Both ends of every stator tooth in a 220 V servo motor need a cap that keeps the coil off the iron and holds its turns in place, 480,000 a year, at about 115 °C. Take z from the stack's end face and x along the tooth from the motor's axis, in mm: the tooth is 6.4 wide from x 24.5 to 33.8, where the slot floors lean back by 15° on either side, and a slot 2.1 wide in the iron's back has its floor at x 35.2. Slot paper, 0.2 thick, runs 2.3 past the end face; 45 turns of 0.75 wire pile up to z 7.1 under a ring board at z 7.2, the rotor's bore has a radius of 23.5, and the next tooth stands 30° away. At the motor's front end, the bearing's steel sleeve, 23 in radius, reaches in among the coil ends as far as z 4.

Wire tension, heat and 220 V call for a stiff, flame-rated plastic, so the cap is moulded in PBT-GF30 V0. It parts at the face that lies on the stack.

A bridge as wide as the tooth rises 3 mm. Its flanks stay upright for 2.3 mm, so the paper laps them fully; with the paper's edge, the path from wire to iron is 2.5 mm. Above that, a 0.7 mm radius eases the wire over the corner. The bridge is hollowed from below to leave walls of 1.1 mm.

The outer flange follows the leaning slot floors and is 7.2 mm high, so it carries the board just clear of the coil. The inner flange is 7 mm high and starts at x 23.55, outside the rotor's bore. It is 12.4 mm wide, which leaves about 0.2 mm to its neighbour. At the front end it stands between the coil and the bearing sleeve, 0.5 mm clear of the steel.

A tab 2 mm long drops into the back slot and centres the cap within 0.05 mm, but alone it wouldn't keep the cap square: its play would let the cap turn by over 3°, and 1.2° brings the inner flange against its neighbour. Two lugs as long as the tab therefore drop from the inner flange into the slots' mouths, in front of the paper. They stand on either side of the tooth's shoe, which is 9.6 mm wide, with 0.05 mm of play each. Nearly 12 mm lies between lugs and tab, so the cap can turn by only half a degree. The inner flange shifts sideways by 0.05 mm at most, and two neighbours that shift toward each other still keep 0.1 mm between them. The back slot is open outward, so the winding tool must still keep the cap from sliding out along the tooth, and down on the stack, until the turns grip it.

CAD program (build123d, mm):

```python
"""Tooth insulator. The cap on a tooth's end at z = 0. It carries on the slots' walls, so that the slot paper laps it; a tab centres it, and two lugs beside the tooth's shoe keep it square"""

import math
from build123d import *

SLOTS = 12
TOOTH_W = 6.4
SHOE_W, SHOE_BACK = 9.6, 24.5
SLOT_FLOOR = 33.5
BACK_SLOT_W, BACK_SLOT_FLOOR = 2.1, 35.2  # down the iron's back behind each tooth, for the caps' tabs
LINER_LAP = 2.3
FORMER_WALL, FORMER_H, FORMER_BRIDGE, FORMER_OUTER_W = 1.1, 7.2, 3, 15
FORMER_INNER_T, FORMER_INNER_H, FORMER_INNER_W = 0.95, 7, 12.4  # this flange shields the coil end from the bearing sleeve
FORMER_TAB_T, FORMER_TAB_L, FORMER_PLAY = 0.9, 2, 0.05


def polar(radius, angle):
    return radius * math.cos(math.radians(angle)), radius * math.sin(math.radians(angle))


def drafted(sketch, start, end, angle, rounded=0):
    """The sketch drawn out from z = start to z = end, narrowing by the draft angle; the far end's edges may be rounded."""
    with BuildPart() as prism:
        extrude(sketch, amount=end - start, dir=(0, 0, 1))
        draft(prism.faces().sort_by(Axis.Z)[1:-1], Plane.XY, math.copysign(angle, end - start))
        if rounded:
            fillet(prism.faces().sort_by(Axis.Z)[-1 if end > start else 0].edges(), rounded)
    return prism.part.moved(Pos(0, 0, start))


HALF_PITCH = 180 / SLOTS
JOINT_COS, JOINT_SIN = polar(1, HALF_PITCH)


def on_floor(y, inset=0):
    """A point of the slot's floor, or so far inside it."""
    return (SLOT_FLOOR - inset - y * JOINT_SIN) / JOINT_COS, y


def both_sides(side):
    return [*[(x, -y) for x, y in side], *reversed(side)]


root = on_floor(TOOTH_W / 2)
floor = [root, on_floor(FORMER_OUTER_W / 2)]
with BuildSketch() as inner:
    with Locations((SHOE_BACK, 0)):
        Rectangle(FORMER_INNER_T, FORMER_INNER_W, align=(Align.MAX, Align.CENTER))
with BuildSketch() as outer:
    Polygon(*both_sides([*floor, *[(x + FORMER_WALL, y) for x, y in reversed(floor)]]), align=None)
with BuildSketch() as hollow:
    with Locations(((SHOE_BACK + root[0]) / 2, 0)):
        RectangleRounded(root[0] - SHOE_BACK - 0.4, TOOTH_W - 2 * FORMER_WALL, 0.5)
with BuildSketch() as tab:
    with Locations((BACK_SLOT_FLOOR + FORMER_PLAY, 0)):
        RectangleRounded(FORMER_TAB_T, BACK_SLOT_W - 2 * FORMER_PLAY, 0.25, align=(Align.MIN, Align.CENTER))
with BuildSketch() as rib:
    with Locations((BACK_SLOT_FLOOR + FORMER_PLAY + FORMER_TAB_T, 0)):
        Rectangle(2, BACK_SLOT_W, align=(Align.MAX, Align.CENTER))
with BuildSketch() as lug:
    Rectangle(FORMER_INNER_T, FORMER_WALL)
with BuildPart() as insulator:
    add(drafted(inner.sketch, 0, FORMER_INNER_H, 0.6))
    add(drafted(outer.sketch, 0, FORMER_H, 0.6))
    with BuildSketch(Plane.YZ.offset(SHOE_BACK - FORMER_INNER_T / 2)) as bridge:
        Rectangle(TOOTH_W, FORMER_BRIDGE, align=(Align.CENTER, Align.MIN))
        fillet(bridge.vertices().group_by(Axis.Y)[-1], FORMER_BRIDGE - LINER_LAP)
    extrude(amount=root[0] - SHOE_BACK + FORMER_INNER_T)
    add(drafted(hollow.sketch, 0, FORMER_BRIDGE - FORMER_WALL, 1), mode=Mode.SUBTRACT)
    add(drafted(rib.sketch, 0, FORMER_WALL, 1))
    add(drafted(tab.sketch, 0, -FORMER_TAB_L, 1))
    with Locations(*[(SHOE_BACK - FORMER_INNER_T / 2, side * (SHOE_W / 2 + FORMER_PLAY + FORMER_WALL / 2)) for side in (-1, 1)]):  # beside the shoe
        add(drafted(lug.sketch, 0, -FORMER_TAB_L, 1))

result = insulator.part
```
